- Function: carries the end of a device rail next to a mains socket, and passes the push of a plug into the top of a case made of 1.2 mm sheet.
- Datum: the axis of the rail's M5 screw, on the upper face of the rail's web; x right, y back.
- Rail trough: 25 mm wide inside, running along x. The screw comes from below.
- Case top: underside 66.8 mm above the datum. It is folded down in front and behind, with inner faces at y -62.6 and 82.6. Only these folds are stiff.
- Socket: its side is at x -18.
- A terminal well is let into the top from x 7.5 on.
- A nut 7.9 mm across and 2 mm high sits under the top at x -3.5, y 8.
- Load: 150 N on the socket, 42 mm from this screw; the rail's other support is 174 mm away. 150 x 132 / 174 = 114 N come here.
- Yearly need: 3,000, for indoor use.

A flat 1.2 mm top would give under a plug's push, so the head of this hanger is a beam. It spans 138 mm from front to back and ends 3.6 mm from each fold, so the push goes into the stiff edges. The beam is an angle: 15 mm of web and a flange 17 mm wide against the top. The flange stops 4 mm past the screw, clear of the terminal well. A notch 12 mm wide and 6 mm deep, cut right through the flange, passes the nut.

Below the beam the web narrows to 22 mm, with 10 mm radii at the change, and its foot fits the rail's trough. The foot holds a pressed-in M5 nut.

The screw pulls 12 mm from the web: 114 x 12 / 14.7 = 93 MPa in 2 mm sheet. In 1.2 mm it would be 260 MPa, more than DC01 is sure to bear.

Laser cutting gives the T-shaped blank, and two bends finish it. It is welded under the top and coated with the body.

The part in CadQuery (millimetres):

```python
"""Socket hanger. A hanger whose head spans the top, and takes the push of a plug to both folds. Origin: the screw, under the foot."""

import cadquery as cq

CLINCH = {3: (4.2, 6.3, 1.5), 4: (5.4, 7.9, 2), 5: (6.4, 8.7, 2), 6: (8.7, 11, 4)}  # shank, body, height
DEPTH = 150
HEIGHT = 300
SHEET, PLATE = 1.2, 2  # each bent at an inside radius of one thickness
FOOT_H = 4
TOP = FOOT_H + HEIGHT
CEILING = TOP - SHEET
MID_Y = DEPTH / 2
CORNER_R = 3
PANEL_R = 1.5
RAIL_H = 7.5
RAIL_T = 1
NOSE_H = 62
TOP_NOSE_PROUD = 0.5
TOP_RAIL_Y, TOP_RAIL_Z = 65, TOP + TOP_NOSE_PROUD - NOSE_H
HANGER_W = 22
HANGER_REACH = 8
HANGER_WEB = 12
BEAM_L, BEAM_H, BEAM_R, BEAM_REACH, BEAM_NOTCH = 138, 15, 10, 4, (12, 6)
HANGER_Z = TOP_RAIL_Z - RAIL_H + RAIL_T
HANGER_H = CEILING - HANGER_Z
LID_Y = 73


def hanger_channel(head_reach):
    """The section of the folded plate, from the foot up the web to the head."""
    inside, outside = PLATE, 2 * PLATE  # bend radii
    back = -HANGER_WEB - PLATE / 2
    bend = back + outside
    return (
        cq.Workplane("XZ")
        .moveTo(HANGER_REACH, 0)
        .lineTo(bend, 0)
        .tangentArcPoint((-outside, outside))
        .lineTo(back, HANGER_H - outside)
        .tangentArcPoint((outside, outside))
        .lineTo(head_reach, HANGER_H)
        .lineTo(head_reach, HANGER_H - PLATE)
        .lineTo(bend, HANGER_H - PLATE)
        .tangentArcPoint((-inside, -inside))
        .lineTo(back + PLATE, outside)
        .tangentArcPoint((inside, -inside))
        .lineTo(HANGER_REACH, PLATE)
        .close()
    )


stem = cq.Workplane("YZ").center(0, HANGER_H / 2).rect(HANGER_W, HANGER_H).extrude(HANGER_W, both=True)
beam = (
    cq.Workplane("YZ")
    .center(MID_Y - TOP_RAIL_Y, HANGER_H)
    .rect(BEAM_L, 2 * BEAM_H)
    .extrude(HANGER_W, both=True)
    .edges("|X")
    .fillet(CORNER_R)
)
# clears a nut of the terminal cover
notch = (
    cq.Workplane("YZ")
    .center(LID_Y - TOP_RAIL_Y, HANGER_H)
    .rect(BEAM_NOTCH[0], 2 * BEAM_NOTCH[1])
    .extrude(2 * HANGER_W, both=True)
    .edges("|X")
    .fillet(PANEL_R)
)

# the inner corners, where the stem meets the beam
beam_z = HANGER_H - BEAM_H
tee = (
    stem.union(beam)
    .edges("|X")
    .edges(cq.selectors.BoxSelector((-1, -HANGER_W, beam_z - 1), (1, HANGER_W, beam_z + 1)))
    .fillet(BEAM_R)
    .cut(notch)
)

hanger = (
    hanger_channel(BEAM_REACH)
    .extrude(BEAM_L, both=True)
    .intersect(tee)
    # the free corners of the foot and the head
    .edges("|Z")
    .filter(lambda edge: edge.Center().x > 0)
    .fillet(CORNER_R)
    .cut(cq.Workplane("XY").circle(CLINCH[5][0] / 2).extrude(PLATE))
)

result = hanger
```
